When a short circuit hits the breaker, this part is pulled through a coil and drives a rod against the trip lever.
- It slides in a plastic sleeve closed at one end. From the fixed core's shoulder, the sleeve's bore is 6.28 mm at 0 and narrows evenly to 5.93 at its closed end, 19.3.
- The core's face is at 6.8. It has a 3.4 mm bore, in which a return spring sits.
- The rod's flat head, 3.1 mm wide, rests on the part's face. The lever needs 2.5 mm of rod travel or more.
- The yoke surrounds the sleeve from 18.0 to 19.2, with a hole of 8.1 mm, and must pass its flux to the part at rest.
- The coil has 9.6 turns. The part must move at 100 A, 50 Hz, against 0.7 N, and stay at rest at 50 A.
- We need 400,000 a year.

Nothing has to be fastened to it, so a plain cylinder is enough: a slug of soft C10C steel, squared and chamfered in one heading blow.

The diameter is 5.7 mm, which leaves 0.23 mm of play where the sleeve is narrowest. Between core face and closed end there are 12.5 mm. A length of 9.6 leaves a stroke of 2.9, more than the lever's 2.5, and at rest the part fills the sleeve through the yoke's whole thickness, where the flux enters.

A longer stroke would weaken the first pull. The flux crosses 2.9 mm to the core and, through the sleeve, another 1.2 mm between yoke and part, over about 26 mm². Together they act like a gap of 4.1 mm, in which 100 A × 9.6 turns gives about 0.30 T if the core's bore is ignored. Over 25.5 mm² that is 0.9 N, against the spring's 0.7. If the bore carries no flux at all, only 0.7 N is left. But 100 A is the effective value: at each crest, 141 A, the pull is twice as high, 1.8 or 1.4 N, and the part moves. At 50 A it peaks at 0.45 N, and the spring holds. These sums leave out stray flux, so the pull at both currents must be measured on samples before the spring is ordered.

Both ends have 0.3 mm chamfers, so they don't catch in the sleeve, and the part can go in either way round.

The model, in OpenSCAD:

```openscad
// Plunger. z = 0 is its face toward the core, at rest 9.7 above the core's shoulder.
// Names in _V are heights in the breaker, where the shoulder lies at CORE_V.

$fn = 96;

STRIP_T = 1.21;
YOKE_V = 49;
BOBBIN_L = 20.3;
CORE_L = 6.8;
PLUNGER_D = 5.7;
STROKE = 2.9;
CORE_V = YOKE_V + STRIP_T;
PLUNGER_V = CORE_V + CORE_L + STROKE;
PLUNGER_L = CORE_V + BOBBIN_L - 1 - PLUNGER_V;
PLUNGER_EDGE = 0.3;

module plunger() {
    r = PLUNGER_D / 2;
    rotate_extrude()
        polygon([
            [0, 0],
            [r - PLUNGER_EDGE, 0],
            [r, PLUNGER_EDGE],
            [r, PLUNGER_L - PLUNGER_EDGE],
            [r - PLUNGER_EDGE, PLUNGER_L],
            [0, PLUNGER_L]
        ]);
}

plunger();
```
